- Half of a cover round a drone's motor mount; it keeps rain and dust off plugs and leads.
- Axes: x outward along the arm from the rotor's axis, z up from the arm's axis. This half lies at y below 0 and meets the other at y = 0.
- Above: the spinning motor, 71 mm in radius, from z = 55. It needs air.
- Inside: a plate at z = 31 to 39, 52 mm to the side, with an M4 thread in its edge at x = -45, z = 35, and a window from x = -93 to -28, up to 42 mm to the side; on it the motor's fixed base, 56 mm in radius, with three 16 mm air holes over the window and a hole for the motor's leads, and a controller, 56 mm to the side, from x = -126 to -76. Plugs and their holders hang under the plate, down to z = -10 and 46 mm to the side; the holders' feet and their screws, at z = 23 to 31, reach 51 mm.
- Below: a 50 mm tube; a clamp at x = -116 to -96, up to 36 mm to the side below z = -7 and 41 mm above; another at x = 26 to 46, down to z = -33, with an M5 thread at x = 36 that both halves share.
- Sun, rain and vibration from the rotor.
- 400 a year for five years.

Over five years 2,000 are needed, which pays for a mould, and ASA stands sun and rain without paint. Splitting the cover at the arm's vertical plane lets each half come on from the side after the wiring is done, and leaves it without undercuts: the mould pulls along y, and the floor, rim and tail lean by 2.6 degrees.

The wall is 2.5 mm. The nose is 82 mm in radius at its widest and draws in toward the top, where the rim stays at least 2 mm below the spinning motor. A 22 mm wide notch in the rim lets air in.

The cover alone doesn't keep rain off the plugs and leads. It has no roof, and between the controller and the motor a gap of 5 to 12 mm lies open over the plate's window, right above the plugs. Rain also falls through the motor and the air holes in its base onto the leads. A roof moulded on the cover could close this gap, but not the air holes under the motor. So the plate's designer is asked to cut the window through only from x = -93 to -77, where the controller's sockets pass, and to mill the rest of it from below, 6.5 mm deep. The 1.5 mm skin that stays at the plate's top adds 12 g, and closes the three air holes too. Silicone sealant must close the joint between the plate and the controller's outer face, and the hole for the motor's leads round them. Until all this is done, the drone must not fly in rain. The motor then gets air only between its base and its spinning part, so its temperature must be measured at full load before the drone flies like this.

A trough drops to z = -36 round the outer clamp. There each half has half a boss, so one M5 screw holds both. This half boss stands up to 0.5 mm above the trough's floor, and if it were round, the mould's core couldn't draw past it. So it runs on at its full width of 12 mm until 12 mm from the seam, where the leaning floor has risen to its top. It lies flat under the clamp and doesn't lean, so the core is polished there along the pull. The M4 screw sits in a well that reaches in to the plate's edge, so tightening it doesn't bend the wall. The floor is cut back for the tube and the inner clamp.

The part in CadQuery (millimetres):

```python
"""Pod shell right."""

import math
import cadquery as cq

CLEAR = {3: 3.4, 4: 4.5, 5: 5.5, 6: 6.6, 8: 9, 10: 11}
DRAFT = 0.045
CORE_DRAFT = 0.012
TUBE_D = 50
CLAMP_X = (-106, 36)
CLAMP_T = 20
CLAMP_PAD = 33
CLAMP_GUSSET = 36
PLATE_Z = 31
PLATE_T = 8
PLATE_W = 104
SHELL_ROWS = [(-15, 70.5, 54), (6, 78, 59), (30, 82, 62), (53, 75, 61)]  # height, nose radius, half width at the tail
SHELL_WALL, SHELL_TAIL, SHELL_SCREW_X, KEEL_X, KEEL_Z = 2.5, -130, -45, (-28, 70), -36


def trim(body, origin, outward):
    """Takes away all that lies beyond a plane."""
    beyond = cq.Workplane(cq.Plane(origin=origin, normal=outward)).rect(1000, 1000).extrude(1000)
    return body.cut(beyond)


def shell_section(z, radius, tail):
    x, y = radius * math.cos(math.radians(98)), radius * math.sin(math.radians(98))
    return (
        cq.Workplane("XY", origin=(0, 0, z))
        .moveTo(x, -y)
        .threePointArc((radius, 0), (x, y))
        .lineTo(SHELL_TAIL - 10, tail)
        .lineTo(SHELL_TAIL - 10, -tail)
        .close()
        .val()
    )


def keel_section(z, half, wall):
    x, r = KEEL_X[1] - half, half - wall
    return (
        cq.Workplane("XY", origin=(0, 0, z))
        .moveTo(x, -r)
        .threePointArc((x + r, 0), (x, r))
        .lineTo(KEEL_X[0] - 10, r)
        .lineTo(KEEL_X[0] - 10, -r)
        .close()
        .val()
    )


def shell_body(wall):
    """The half of the pod toward +y, or the room inside it. Every face leans toward the mould's pull, which is y."""
    low, top = SHELL_ROWS[0][0], SHELL_ROWS[-1][0]
    # the trough under the outer clamp
    keel = cq.Workplane(obj=cq.Solid.makeLoft([keel_section(KEEL_Z, 25, 1.3 * wall), keel_section(low + 7, 48, 1.3 * wall)]))
    keel = trim(keel, (0, 0, KEEL_Z + wall), (0, DRAFT, -1))
    keel = trim(keel, (KEEL_X[0] - 2 * wall, 0, 0), (-1, DRAFT, 0))

    body = cq.Workplane(obj=cq.Solid.makeLoft([shell_section(z, radius - wall, tail - wall) for z, radius, tail in SHELL_ROWS]))
    body = trim(body, (0, 0, low + 0.1 + wall), (0, DRAFT, -1))
    if not wall:
        body = trim(body, (0, 0, top - 0.1), (0, DRAFT, 1))
        body = trim(body, (SHELL_TAIL - 2, 0, 0), (-1, DRAFT, 0))
        body = trim(body, (SHELL_TAIL - 2, 0, 18), (-1, 1.4 * DRAFT, -1))
    return trim(body.union(keel), (0, 0, 0), (0, -1, 0))


SHELL_SEAT = (SHELL_SCREW_X, PLATE_W / 2 + 0.2, PLATE_Z + PLATE_T / 2)


def seat_cone(radius, height):
    """A drafted cone toward +y that starts at a height over the screw's seat."""
    start = cq.Vector(*SHELL_SEAT) + cq.Vector(0, height, 0)
    return cq.Workplane(obj=cq.Solid.makeCone(radius, radius + 30 * CORE_DRAFT, 30, start, cq.Vector(0, 1, 0)))


def shell_envelope():
    """The half's outside with its screw's well."""
    return shell_body(0).cut(seat_cone(4.2, SHELL_WALL))


def make_pod_shell_left():
    clamp_face = CLAMP_X[0] + CLAMP_T / 2
    # it runs on until the leaning floor has risen to its top, so that the core can draw
    pad = cq.Workplane("XY", origin=(CLAMP_X[1], 0, KEEL_Z + 1)).box(
        12, 24, -CLAMP_PAD - KEEL_Z - 1, centered=(True, True, False)
    )
    # the way of the tube and the inner clamp
    tube_way = (
        cq.Workplane("XY", origin=(0, 0, SHELL_ROWS[0][0] - 0.5))
        .polyline([
            (SHELL_TAIL, 0),
            (KEEL_X[0] + 4, 0),
            (KEEL_X[0] + 2, TUBE_D / 2 + 3),
            (clamp_face + 2, TUBE_D / 2 + 3),
            (clamp_face + 1, CLAMP_GUSSET),
            (SHELL_TAIL, CLAMP_GUSSET),
        ])
        .close()
        .extrude(10)
    )
    pad_hole = cq.Workplane("XY", origin=(CLAMP_X[1], 0, -CLAMP_PAD - 4)).circle(CLEAR[5] / 2).extrude(5)
    seat_hole = cq.Workplane("ZX", origin=SHELL_SEAT).circle(CLEAR[4] / 2).extrude(SHELL_WALL)
    # air for the motor
    vent = (
        cq.Workplane("ZX", origin=(13, 60, SHELL_ROWS[-1][0]))
        .placeSketch(cq.Sketch().rect(36, 24).vertices().fillet(4))
        .extrude(30, taper=3)
    )
    return (
        shell_body(0)
        .cut(shell_body(SHELL_WALL))
        .union(seat_cone(6.4, 0))
        .union(pad)
        .intersect(shell_envelope())
        .cut(tube_way)
        .cut(pad_hole)
        .cut(seat_hole)
        .cut(vent)
    )


def make_pod_shell_right():
    return make_pod_shell_left().mirror("XZ")


result = make_pod_shell_right()
```
